The control cabinet of a rail cart has a front 900 mm wide and 400 mm high, closed by two doors hinged at the outer edges. Design the one that carries the operator's devices.

- Five 22 mm devices (two selectors, a lamp, two push buttons), each with a label 32 mm wide and 52 mm high.
- A 22 mm pendant socket, 42 mm across its rim.
- A snap-in charge meter, for a 68 x 30 mm opening.

Inside, an 18.5 mm high sponge seal is glued to the door near its hinge, top and bottom edges; it should be squeezed about 2.8 mm when the door's edge touches the cabinet. Keep the last 80 mm at the free edge clear for catches and for the other door's overlap. People push buttons and pull plugs here all day. Yearly need: 50.

The seal decides the door's depth. Glued to a 2.28 mm face, an 18.5 mm seal reaches 20.8 mm. Edges folded back to 18 mm therefore stop the door when the seal is squeezed 2.8 mm. The same four flanges stiffen the panel against pushing and pulling.

The door is 448.5 mm wide, which leaves 3 mm between the pair, and 400 mm high. Selectors and lamp stand in one row at 75 mm pitch with the two buttons below, so the 32 mm labels have room for fingers between them. The socket and meter sit further toward the free edge, and the meter's opening ends about 100 mm short of it.

Six round holes of 22.3 mm and the meter's rectangle are laser-cut in the flat DC01 sheet. It is then folded, welded and powder coated.

The model, in build123d:

```python
"""Panel door, the left one seen from the front. The origin is the middle of its outer face; x points to the free edge, y down and z into the cabinet."""

from build123d import *

T2 = 2.28
CAB_W = 900
CAB_H = 400
DOOR_W = CAB_W / 2 - 1.5
DOOR_T = 18
PANEL_HOLE = 22.3
SELECTORS, RUN_LAMP, BUTTONS = [(65, 50), (215, 50)], (140, 50), [(65, -35), (140, -35)]
METER, METER_HOLE, PENDANT = (315, 55), (68, 30), (258, -30)


def outline(points, plane=Plane.XY):
    """A polygon; a third number rounds that corner."""
    with BuildSketch(plane) as sketch:
        Polygon(*[p[:2] for p in points], align=None)
        for p in points:
            if len(p) == 3:
                fillet(sketch.vertices().sort_by_distance((p[0], p[1], 0))[0], p[2])
    return sketch.sketch


def folded(points, t, r, plane):
    """Sheet of thickness t to the left of a square-cornered line, bent with the inner radius r."""
    line = [Vector(*p) for p in points]
    lefts = [Vector(0, 0, 1).cross(b - a).normalized() for a, b in zip(line, line[1:])]
    near, far = [], []
    for k, p in enumerate(line):
        sides = lefts[max(k - 1, 0):k + 1]
        q = p + sum(sides, Vector()) * t
        radii = [(), ()] if len(sides) == 1 else [(r + t,), (r,)] if sides[0].cross(sides[1]).Z > 0 else [(r,), (r + t,)]
        near.append((p.X, p.Y, *radii[0]))
        far.append((q.X, q.Y, *radii[1]))
    return outline(near + far[::-1], plane)


def on_door(side, point):
    """A point, given from the hinge edge and above the middle, in the door's own frame. Side -1 is this door, whose y points down."""
    return (point[0] - DOOR_W / 2, side * point[1])


def door():
    w, h = DOOR_W / 2, CAB_H / 2
    with BuildPart() as tray:
        extrude(folded([(-w, DOOR_T), (-w, 0), (w, 0), (w, DOOR_T)], T2, T2, Plane.XZ), h - 2 * T2, both=True)
        extrude(folded([(-h, DOOR_T), (-h, 0), (h, 0), (h, DOOR_T)], T2, T2, Plane.YZ), w - 2 * T2, both=True)
    return tray.part


with BuildPart() as leaf:
    add(door())
    with BuildSketch():
        with Locations(*[on_door(-1, p) for p in (*SELECTORS, RUN_LAMP, *BUTTONS, PENDANT)]):
            Circle(PANEL_HOLE / 2)
        with Locations(on_door(-1, METER)):
            Rectangle(*METER_HOLE)
    extrude(amount=T2, mode=Mode.SUBTRACT)

result = leaf.part
```
